Resist sometimes runs off the edge of a 200 mm square hot plate that works at up to 450 °C. A tray below and around the plate must catch it and shield the surrounding deck from the heat.

Datum: centre of the plate's underside.
- Deck above: opening 205 square, underside at +13.5.
- Plate grows 1.1 mm a side.
- Heater screw heads reach down to -11.4.
- Insulation board below, top at -15; it must not carry the tray.
- Surrounding pan: 219.6 square inside.
- Nine tubes, 12.7 outside, pass through and are joined leak-tight: (±91, ±91), (-10, 45), (20, 58), (20, -58), (40, -58), (78, -40). One of 44.45 is at the centre. All run from -35 to -11 and stand on the pan.
- Hold at least 50 ml of solvent or resist.
- 200 a year.

The tray has to resist solvent and heat and pass little heat along its walls, so it is stainless 304, only 0.61 mm thick. It is laser cut, folded on four sides and welded at the corners to hold liquid.

It is 209 mm wide. The wall's inner face then lies 1.4 mm outside the deck opening, so a drop from the gap lands inside, and 2.8 mm remains to the hot plate. The walls are 27 mm high and end 1 mm below the deck.

The floor's underside is at -14.5, which leaves the board 0.5 mm free. The tubes carry the weight. Their tops stand 2.9 mm above the floor, and over about 405 cm² that holds some 115 ml. The screw heads clear the floor by 2.4 mm. The tube holes are 0.1 mm over size, close enough to weld thin sheet.

The part in build123d (millimetres):

```python
"""Well. Covers the insulation, shields the deck and catches spills. Its corners are welded shut, and every passage has a sleeve.
The origin is the centre of the floor's underside, 14.5 below the underside of the hot plate"""

from build123d import *

LINER_T = 0.61
SEAM = 0.1
ROOT_GAP = 0.2
PLATE_SCREWS = 182
SENSORS, TERMINALS, EARTH_ROD = [(-10, 45), (20, 58)], [(20, -58), (40, -58)], (78, -40)
WELL_W = 209
WELL_H = 27
SLEEVE_D = 12.7
CHIMNEY_D = 44.45


def corners(length, width):
    return [(a * length / 2, b * width / 2) for a in (-1, 1) for b in (-1, 1)]


POSTS = corners(PLATE_SCREWS, PLATE_SCREWS)
SLEEVES = [*POSTS, *SENSORS, *TERMINALS, EARTH_ROD]


def channel(width, height, t, brim=0):
    """A folded U section by its outside sizes, with brims turned out; the inner radius is t."""
    with BuildSketch() as s:
        Rectangle(width / 2, height, align=Align.MIN)
        with Locations((0, t)):
            Rectangle(width / 2 - t, height, align=Align.MIN, mode=Mode.SUBTRACT)
        bends = {(width / 2, 0): 2 * t, (width / 2 - t, t): t}
        if brim:
            with Locations((width / 2, height - t)):
                Rectangle(brim, t, align=Align.MIN)
            bends |= {(width / 2 - t, height): 2 * t, (width / 2, height - t): t}
        for corner, radius in bends.items():
            fillet(s.vertices().sort_by_distance((*corner, 0))[0], radius)
        mirror(about=Plane.YZ)
    return s.sketch


def discs(*patterns):
    """Round holes to cut, as pairs of diameter and places."""
    with BuildSketch() as s:
        for d, places in patterns:
            with Locations(*places):
                Circle(d / 2)
    return s.sketch


def tray(length, width, height, t, brim=0):
    """Four walls folded up from a floor, edge to edge, with a relief in each corner; the end brims run on round the corners."""
    with BuildPart() as p:
        for plane, across, along in ((Plane.XZ, length, width), (Plane.YZ, width, length)):
            with BuildSketch(plane):
                add(channel(across, height, t, brim))
            extrude(amount=along / 2 - 2 * t - SEAM, both=True)
            with BuildSketch(plane):
                add(channel(across, height, t, brim))
                Rectangle(across, 5 * t, mode=Mode.SUBTRACT)
            extrude(amount=along / 2 - t - ROOT_GAP, both=True)
        with Locations(*corners(length, width)):
            Box(6 * t, 6 * t, 5 * t, mode=Mode.SUBTRACT)
        if brim:
            with BuildSketch(Plane.XY.offset(height)):
                Rectangle(length + 2 * brim, width + 2 * brim)
                Rectangle(length + 4 * t, width - t, mode=Mode.SUBTRACT)
                Rectangle(length - 2 * t + 2 * ROOT_GAP, width + 2 * brim, mode=Mode.SUBTRACT)
            extrude(amount=-t)
    return p.part


with BuildPart() as p:
    add(tray(WELL_W, WELL_W, WELL_H, LINER_T))
    extrude(discs((SLEEVE_D + SEAM, SLEEVES), (CHIMNEY_D + SEAM, [(0, 0)])), amount=LINER_T, mode=Mode.SUBTRACT)

result = p.part
```
